Two arms side by side carry each main jaw of a layer clamp; design one. Measure x outward from the clamp's axis and z up from its head plate. The arm rides on two runner pads, 80 mm long, tops at z = 50, middles at x = 180 and -330. An 80 mm square cross tube meets its side at x = 700, z = 20. Its lower end overlaps a toe plate at x = 615 to 675, z = -438 to -315, which carries the grip. The jaw grips with up to 12 kN at z = -522, and a cylinder pulls back at z = 168; an arm takes half. A fixed plate at z = 251 lies above its path. Fitters handle the jaw with a sling. 48 arms are needed a year.

Grip and cylinder act 690 mm apart, so each arm must pass 6 kN x 0.69 m = 4.1 kN m to its two runners. With these 510 mm apart, each takes 8.1 kN.

A flat plate on edge is stiff in just this plane. It is 20 mm thick, laser cut from S355 in one piece, so beam and leg need no weld to join them at the bend. The beam is 105 mm deep over the inner runner and grows to 185 mm further out; its top at z = 235 passes 16 mm under the fixed plate. The highest stress is where the depth starts to grow, at x = 130: 3.7 kN m on 20 x 105 mm, about 101 MPa.

The leg narrows to 80 mm at its foot, as the moment falls toward the grip. A 90 mm radius eases the inner corner. A 20 mm hole in the beam, at z = 205, takes a shackle for the sling: a 2 t one with a 16 mm pin reaches over the 20 mm of steel above it. Near the middle of the beam's depth, at z = 150, the hole would have 75 mm above it, and a shackle whose pin fits is at most about 65 mm long inside. A sling threaded through the hole itself would bear on its sharp cut edges. The jaw's grip bends the beam to 28 MPa at the height of the hole's upper edge; even tripled by the hole, that stays below the 101 MPa at x = 130.

CAD program (CadQuery, mm):

```python
"""Main jaw arm, drawn lying flat: x runs outward as in the brief, y up from 575 below the head plate's top, z through the thickness.

Heights in the constants count from the floor, with the head plate's top at 1855.
"""

import cadquery as cq

BLOCK_25_H = 36  # a profile rail's runner block
HEAD_PLATE = (940, 800, 20)
HEAD_PLATE_Z = 1835
RAIL_TRACK = (30, 1)
HEAD_TOP = HEAD_PLATE_Z + HEAD_PLATE[2]
JAW_LOW = 1280
JAW_FLANGE = (70, 12)
MAIN_PLATE = (15, 125)
ARM_T = 20
JAW_PAD = (80, 72, 15)
MAIN_RAIL_Z = HEAD_TOP - RAIL_TRACK[1]
MAIN_ARM_Z = MAIN_RAIL_Z + BLOCK_25_H + JAW_PAD[2]
MAIN_ARM_LOW, MAIN_ARM_HOLE = JAW_LOW + MAIN_PLATE[1] + JAW_FLANGE[1], (20, 355, 2060)  # for a sling's shackle, which reaches over the beam's top
MAIN_ARM = [(595, MAIN_ARM_LOW), (675, MAIN_ARM_LOW), (750, 1885), (750, 2005), (660, 2090), (250, 2090), (130, 2010), (-380, 2010), (-380, MAIN_ARM_Z), (622, MAIN_ARM_Z)]  # outward, height
ARM_THROAT = 90
outline = MAIN_ARM
throat = MAIN_ARM[-1]
hole = MAIN_ARM_HOLE

arm = (
    cq.Workplane("XY")
    .polyline([(u, z - JAW_LOW) for u, z in outline])
    .close()
    .moveTo(hole[1], hole[2] - JAW_LOW)
    .circle(hole[0] / 2)
    .extrude(ARM_T)
    .edges(cq.selectors.NearestToPointSelector((throat[0], throat[1] - JAW_LOW, ARM_T / 2)))
    .fillet(ARM_THROAT)
)

result = arm
```
